- Job: last gear of a robot car's wheel drive. It turns a metal hub, which is locked to the output shaft.
- Driver: 12 teeth, module 0.5, 20 degrees, profile shift +0.35, root radius 2.5, tip radius 3.65, on a shaft 12 mm away. Reduction 3:1.
- Hub: hexagon, 7.94 mm across flats, 5.4 mm long, corners chamfered at the ends. It comes from the outer side, and its inner end sits 1.7 mm from this gear's inner face.
- Output shaft: 3 mm hexagon, 3.46 mm over the corners, passing through.
- Axial room for the teeth, from that inner face: -0.2 mm, where another gear ends, to 3.75 mm, where a sleeve starts.
- Torque: 0.114 N·m at most, both ways, at about 60 rpm. Without load the gear turns at about 107 rpm.
- Gear and hub must stay together while the shaft is fitted.
- Greased; classroom use. 4,000 a year.

The mesh needs 36 teeth with a shift of -0.35. At 0.114 N·m they carry 12.7 N at the 9 mm pitch radius, the highest tooth load in the train, so I use most of the axial room: 3.5 mm. A tooth is 0.84 mm thick and 1.15 mm high, which gives 35 MPa at its root. Acetal yields at about 65 MPa, moulds to these small teeth and runs well in grease. The roots have 0.15 mm fillets.

The hub sits in a hexagon pocket 1.8 mm deep. The flats carry the torque. The pocket is 0.08 mm under the hub's size, about 1 % strain, so the two hold together during assembly, and a 0.3 mm chamfer leads the hub in.

Round the pocket stands a 1.1 mm wall, and between it and the toothed rim the web is 1.7 mm, so no section is thick enough to sink. The shaft passes through a 3.7 mm bore.

The part in CadQuery (millimetres):

```python
"""Final gear."""

import math
import cadquery as cq

LEAD_IN = 0.3
HUB_PRESS = 0.08
MODULE = 0.5
LARGE_TEETH = 36
TOOTH = {LARGE_TEETH: (-0.35, 8.25, 9.4)}
THINNING = 0.03
ROOT_FILLET = 0.15
FINAL_FACE = 3.5
FINAL_WEB = 1.7
GEAR_BORE = 3.7
HUB_AF = 7.938


def polar(radius, angle):
    return radius * math.cos(angle), radius * math.sin(angle)


def involute(angle):
    return math.tan(angle) - angle


def half_tooth(teeth, radius):
    """Half the angle that a 20 degree involute tooth takes up at this radius."""
    pressure, pitch_r, shift = math.radians(20), MODULE * teeth / 2, TOOTH[teeth][0]
    thick = MODULE * (math.pi / 2 + 2 * shift * math.tan(pressure)) - THINNING
    return thick / (2 * pitch_r) + involute(pressure) - involute(math.acos(min(1, pitch_r * math.cos(pressure) / radius)))


def gear_outline(teeth):
    """A spur gear with a tooth on +x."""
    _, root, tip = TOOTH[teeth]
    foot = MODULE * teeth / 2 * math.cos(math.radians(20))
    middle = (foot + tip) / 2
    at_foot, at_middle, at_tip = [half_tooth(teeth, r) for r in (foot, middle, tip)]
    step, heel = 2 * math.pi / teeth, math.asin(foot * math.sin(at_foot) / root)  # a tooth keeps its full thickness down to the root
    outline = cq.Workplane("XY").moveTo(*polar(root, -heel))
    for k in range(teeth):
        mid = k * step
        if k > 0:
            outline = outline.lineTo(*polar(root, mid - heel))
        outline = (
            outline.lineTo(*polar(foot, mid - at_foot))
            .threePointArc(polar(middle, mid - at_middle), polar(tip, mid - at_tip))
            .lineTo(*polar(tip, mid + at_tip))
            .threePointArc(polar(middle, mid + at_middle), polar(foot, mid + at_foot))
            .lineTo(*polar(root, mid + heel))
        )
    return outline.close()


def across_corners(across_flats):
    return across_flats / math.cos(math.radians(30))


root = TOOTH[LARGE_TEETH][1]
web = cq.Workplane("XY", origin=(0, 0, FINAL_WEB))

gear = (
    gear_outline(LARGE_TEETH)
    .extrude(FINAL_FACE)
    .edges("|Z")
    .filter(lambda e: math.hypot(e.Center().x, e.Center().y) < root + 0.01)
    .fillet(ROOT_FILLET)
)

recess = web.circle(7).polygon(6, across_corners(HUB_AF + 2 * 1.1)).extrude(FINAL_FACE)
socket = web.polygon(6, across_corners(HUB_AF - HUB_PRESS)).extrude(FINAL_FACE)  # grips the hub's hexagon

result = (
    gear.cut(recess)
    .cut(socket)
    .faces(">Z")
    .edges(cq.selectors.BoxSelector((-5, -5, FINAL_FACE - 0.1), (5, 5, FINAL_FACE + 0.1), boundingbox=True))
    .chamfer(LEAD_IN)
    .copyWorkplane(web)
    .cskHole(GEAR_BORE, GEAR_BORE + 2 * LEAD_IN, 90)
)
```
